In a mask aligner, a wafer stage is turned by up to 5° either way through a part that hangs from its rotating plate, 63 mm from the centre of rotation; 60 are needed a year. The aluminium plate is 5 mm thick with a plain 6 mm hole, and its top must stay clear. On a line 5.5 mm below the plate's underside, a return spring of 6 mm outside diameter pushes from the left with 12 to 25 N and ends 3.5 mm from the hole's axis, while a micrometer's flat 6 mm tip bears from the right, its face 5 mm from that axis in mid-position. The tip does not turn with the plate, contact must stay free of play for settings of 1 µm, and neighbouring parts come within 7.8 mm of the axis behind and 8.5 mm in front.

The micrometer's flat tip stays square while the plate turns, so the contact face is a cylinder. With a 10 mm diameter its surface lies 5 mm from the axis at every angle, and it fits the 7.8 mm of room.

The body is 11.5 mm long, which covers the whole tip and leaves metal above and below the spring. A 6.5 mm flat-bottomed seat, 1.5 mm deep at its middle, takes the 6 mm spring and stops it from sliding up or down.

Above the shoulder, a 6.02 mm spigot is pressed into the 6 mm hole and ends flush with the plate. If the spring pushed alone, bending there would be 25 × 5.5 / 21.4 = 6 MPa, so wear decides the material, not strength. I take stainless 420: turned, the seat milled, then hardened and ground. A 0.3 mm chamfer starts the spigot in its hole.

CAD program (build123d, mm):

```python
"""Theta pin, upright as fitted. Its axis is x = y = 0; heights count from the machine's deck, 95.5 mm below the plate's underside."""

from build123d import *

X = Vector(1, 0, 0)
Y = Vector(0, 1, 0)
CUT = Mode.SUBTRACT
CARRIER_Z = (95.5, 100.5)
THETA_Y = -63
THETA_Z = 90
THETA_PIN_D = 10
SPRING_L = 36
SPRING_SEAT = 6.5
THETA_SPRING_AT = (-39.5, THETA_Y, THETA_Z)
PRESS = 0.02


def aim(at, way, across=None):
    """A place whose z points along way."""
    return Location(Plane(at, (Y if abs(way.X) > 0.9 else X) if across is None else across, way))


def outline(points):
    """A sketch through points (u, v); a third number rounds that corner."""
    with BuildSketch() as sketch:
        with BuildLine():
            Polyline(*[p[:2] for p in points], close=True)
        make_face()
        for u, v, radius in (p for p in points if len(p) > 2 and p[2]):
            fillet(sketch.vertices().sort_by_distance((u, v, 0))[0], radius)
    return sketch.sketch


def rod(d, places, way, length, mode=Mode.ADD):
    """Cylinders that start at each place and run along way."""
    with Locations(*[aim(at, way) for at in places]):
        Cylinder(d / 2, length, align=(Align.CENTER, Align.CENTER, Align.MIN), mode=mode)


def bore(d, places, way, depth):
    rod(d, places, way, depth, CUT)


def turned(profile, mode=Mode.ADD, on=Location()):
    """Revolves an outline (radius, z) about z."""
    revolve(on * (Plane.XZ * outline(profile)), Axis.Z.located(on), mode=mode)


def stepped(start, *steps, mode=Mode.ADD, on=Location()):
    """A shaft along z from start; each step is (diameter, end) or (diameter, end, chamfer at that end)."""
    profile, z = [(0, start)], start
    for d, end, *edge in steps:
        profile += [(d / 2, z)] + ([(d / 2, end - edge[0]), (d / 2 - edge[0], end)] if edge else [(d / 2, end)])
        z = end
    turned(profile + [(0, z)], mode, on)


with BuildPart() as pin:
    stepped(THETA_Z - 6, (THETA_PIN_D, CARRIER_Z[0]), (6 + PRESS, CARRIER_Z[1], 0.3))
    bore(SPRING_SEAT, [(THETA_SPRING_AT[0], 0, THETA_Z)], X, SPRING_L)

result = pin.part
```
